A trolley's folding handle is held upright by a latch that swings on this rod. The rod crosses between the handle's two legs, which are 16 mm tubes of 14 mm bore with centres 137.3 mm either side of the middle.

It goes in from the right, through both walls of the right leg, and enters the left leg through the inner wall only. Holes can be drilled to suit, up to 9 mm. Once in, it must neither slide nor turn, and nothing may stick out where hands pass.

The latch's barrel is 252 mm long and turns on the rod. It loads the rod through two bearing lengths centred 86 mm either side of the middle, with 430 N in all when a full trolley is tilted back. The trolley is used in rain. Quantity: 50,000 a year, at the lowest cost that holds.

Each side carries 215 N, 51 mm from the leg's centre, so the rod is sized by bending. At 8 mm the stress is 215 × 51/50 = 219 MPa. At 6 mm it would be about 520, above the 400 MPa yield I count on.

It is a plain length of 286 mm, cut from drawn bar. It ends inside the left leg and about flush with the outside of the right one. To hold it, four flat ears are pinched out of the bar's flanks after it is in, a pair against the inner side of each leg. They are 2 mm thick and each pair is 11.2 mm across, and their edges follow the tube, so the rod can neither slide nor turn. They reach 2 mm from the tubes, which leaves the barrel 1.3 mm at each end.

Pinching takes the bar from 6.1 to 2 mm, so I use 23MnB4, a cold-heading steel, ordered at 400 MPa yield or more. Black zinc plating keeps off rust.

The part in FreeCAD (millimetres):

```python
"""Latch rod."""

import FreeCAD as App
import Part
from FreeCAD import Vector
from math import acos, atan2, floor, hypot, radians, sqrt, tan

PLAY = 0.2  # in rivet holes and plain bearings
TUBE_D = 16
TUBE_WALL = 1
TUBE_R, TUBE_BORE = TUBE_D / 2, TUBE_D - 2 * TUBE_WALL
EAR_SPAN, EAR_ROOT, EAR_T = 1.4, 0.65, 0.25  # staked ears, in diameters of the bar
EAR_REACH = TUBE_R + 2  # from the tube's centre
M5_T = 1
UPRIGHT_X = 156
FRAME_TOP = 544
HANDLE_PIVOT = 476
LEG_X = UPRIGHT_X - TUBE_D - M5_T
CRANK, SET_BACK = 20, TUBE_D + PLAY / 2  # the legs pass behind the frame's corners, which stop them
KNEE_Z = SET_BACK / tan(radians(CRANK))
ARCH_R, ARCH_Z = 125, 291
SPLAY = atan2(KNEE_Z - ARCH_Z, LEG_X) + acos(ARCH_R / hypot(LEG_X, KNEE_Z - ARCH_Z))
ROD_D = 8  # latch rod
LATCH_WALL = 4.5
KNUCKLE_R = 6.5
HOOK_R = TUBE_R + PLAY
ROD_RISE = HOOK_R + LATCH_WALL - KNUCKLE_R
ROD_Z = FRAME_TOP - HANDLE_PIVOT + ROD_RISE


def staked(bar, d, tube_at):
    """A bar along z as set: ears pinched out of its flanks hug a tube at each end, so that it can neither slide nor turn."""
    span, root, thick = EAR_SPAN * d, EAR_ROOT * d, EAR_T * d
    dies = Part.makeCompound([
        Part.makeBox(2 * d, span, EAR_REACH, Vector(-d, -span / 2, bottom))
        for bottom in (tube_at - EAR_REACH, -tube_at)
    ])
    core = Part.makeBox(2 * d, root, 2 * tube_at, Vector(-d, -root / 2, -tube_at))
    tubes = [
        Part.makeCylinder(TUBE_R, 2 * d, Vector(-d, 0, at), Vector(1, 0, 0))
        for at in (tube_at, -tube_at)
    ]
    pinched = dies.cut([core] + tubes)
    ears = pinched.common(Part.makeBox(thick, 2 * span, 2 * tube_at, Vector(-thick / 2, -span, -tube_at)))
    return bar.cut(pinched).fuse(ears).removeSplitter()


def leg_x(z):
    """Half the handle's width at a height, between tube centres."""
    return LEG_X - (z - KNEE_Z) * tan(SPLAY)


d = ROD_D
z = ROD_Z

left, right = floor(leg_x(z + d) + sqrt(TUBE_BORE ** 2 - d ** 2) / 2), round(leg_x(z) + TUBE_BORE / 2)
bar = Part.makeCylinder(d / 2, left + right, Vector(0, 0, -left))

result = staked(bar, d, leg_x(z))
Part.show(result)
```
